Behind an oven's stainless fascia, a plate carries the selector, thermostat and timer and fixes the whole panel to the casing.

Widths are from the centre, heights from the niche's floor, depths from the plate's front plane.

- Casing sides: inner faces at ±274.4; screws at depth 30, heights 502 and 542.
- Fascia: four 3.5 mm screws from behind, at ±240, heights 493 and 581.
- Selector and thermostat: 6 mm spindles at ±140, height 540.5, each with two M4 screws 28 mm apart, level with the spindle.
- Timer: 3.5 mm screws at ±92, height 538. Its tall parts need 17 to 85 right of centre, heights 504 to 572; its buzzer is 62 left, height 524.
- Pilot lamp, 5.5 mm: 200 right, height 566.
- A cooling duct blows forwards below. The underside of its roof is at height 483.8 and starts at depth 23; its air must not rise into the controls.
- Hands push and turn the knobs. An earth stud is welded on. 100,000 a year.

Hands push on this plate, and screws thread into it, so it is 1 mm galvanised DX51D. The zinc needs no further finish and lets the earth stud make contact.

Both ends fold back 38 mm to lie against the casing's sides, with 2.6 mm pilot holes for the side screws. The lower edge folds back 22 mm at height 483.8. It carries the duct's roof forwards to within 1 mm of the duct, so the warm air leaves below the controls, and it stiffens the long plate. The die folds the ends and the brake folds the lower edge.

The plate rises to 592 so that the upper fascia screws find metal. Spindles and lamp pass through 10 mm holes. A 68 mm square window takes the timer's tall parts, and a 16 mm hole lets the buzzer be heard.

The part in CadQuery (millimetres):

```python
"""Control plate. Its front plane lies at y = -19, so a depth behind that plane is y + 19; z is the height from the niche's floor."""

import cadquery as cq

TOP = 598
FRONT = -40
FASCIA_H = 115
FASCIA_D = 21
FASCIA_BOTTOM, PANEL_Y = TOP - FASCIA_H, FRONT + FASCIA_D
KNOB_X = 140
KNOB_Z = TOP - FASCIA_H / 2
PILOT_X = 200
PILOT_Z = 566
TIMER_Z = 538
BOARD_H = 68
TIMER_EAR, BUZZER_AT = 92, (-62, -14)
CONTROL_SPAN = 28
SHEET = 0.8
STOUT = 1
COVER = 0.6
SIDE = 275
CASE_TOP = 580
FLANGE = 20
INNER = SIDE - COVER
DECK = 474
DECK_TOP = DECK + SHEET
STRIP_Z = 312
STRIP_HOLES = (130, 190, 230)
DUCT_FRONT = 4
DUCT_LOW = 9
CLEAR, PILOT = 4, 2.6  # holes for 3.5 tapping screws
SIDES = (-1, 1)
STRIP_SCREWS = [(11, STRIP_Z + z) for z in STRIP_HOLES[1:]]
FASCIA_SCREWS = [(s * 240, z) for s in SIDES for z in (FASCIA_BOTTOM + 10, CASE_TOP + 1)]
TIMER_SCREWS = [(s * TIMER_EAR, TIMER_Z) for s in SIDES]
CONTROL_SCREWS = [(k * KNOB_X + s * CONTROL_SPAN / 2, KNOB_Z) for k in SIDES for s in SIDES]


def holes(points, d, reach=6):
    """Cutters through the front of the plate, at points as seen from the front."""
    return (
        cq.Workplane("XZ", origin=(0, PANEL_Y, 0))
        .pushPoints(points)
        .circle(d / 2)
        .extrude(reach, both=True)
    )


low = DECK_TOP + DUCT_LOW

# front with a flange at each side
sides = (
    cq.Workplane("XY", origin=(0, 0, low + 3))
    .polyline([
        (-INNER, FLANGE - 1),
        (-INNER, PANEL_Y),
        (INNER, PANEL_Y),
        (INNER, FLANGE - 1),
        (INNER - STOUT, FLANGE - 1),
        (INNER - STOUT, PANEL_Y + STOUT),
        (-INNER + STOUT, PANEL_Y + STOUT),
        (-INNER + STOUT, FLANGE - 1),
    ])
    .close()
    .extrude(CASE_TOP - 4 - (low + 3))
    .edges("|Z").edges(">>Y[1]").fillet(STOUT)
    .edges("|Z").edges("<Y").fillet(2 * STOUT)
)

# front with a flange along the bottom
bottom = (
    cq.Workplane("YZ")
    .polyline([
        (PANEL_Y, TOP - 6),
        (PANEL_Y, low),
        (DUCT_FRONT - 1, low),
        (DUCT_FRONT - 1, low + STOUT),
        (PANEL_Y + STOUT, low + STOUT),
        (PANEL_Y + STOUT, TOP - 6),
    ])
    .close()
    .extrude(INNER - 4, both=True)
    .edges("|X").edges(">>Y[1] and >>Z[1]").fillet(STOUT)
    .edges("|X").edges("<Y and <Z").fillet(2 * STOUT)
)

# for the timer's tall parts and tabs
window = (
    cq.Workplane("XZ", origin=(51, PANEL_Y, TIMER_Z))
    .rect(68, BOARD_H)
    .extrude(-STOUT)
    .edges("|Y")
    .fillet(3)
)

plate = (
    sides.union(bottom)
    .cut(window)
    .cut(holes([(BUZZER_AT[0], TIMER_Z + BUZZER_AT[1])], 16))  # lets the sound out
    .cut(holes([(s * KNOB_X, KNOB_Z) for s in SIDES] + [(PILOT_X, PILOT_Z)], 10))
    .cut(holes(CONTROL_SCREWS, 4.3))
    .cut(holes(FASCIA_SCREWS, CLEAR))
    .cut(holes(TIMER_SCREWS, PILOT))
    .cut(cq.Workplane("YZ").pushPoints(STRIP_SCREWS).circle(PILOT / 2).extrude(SIDE, both=True))
)

result = plate
```
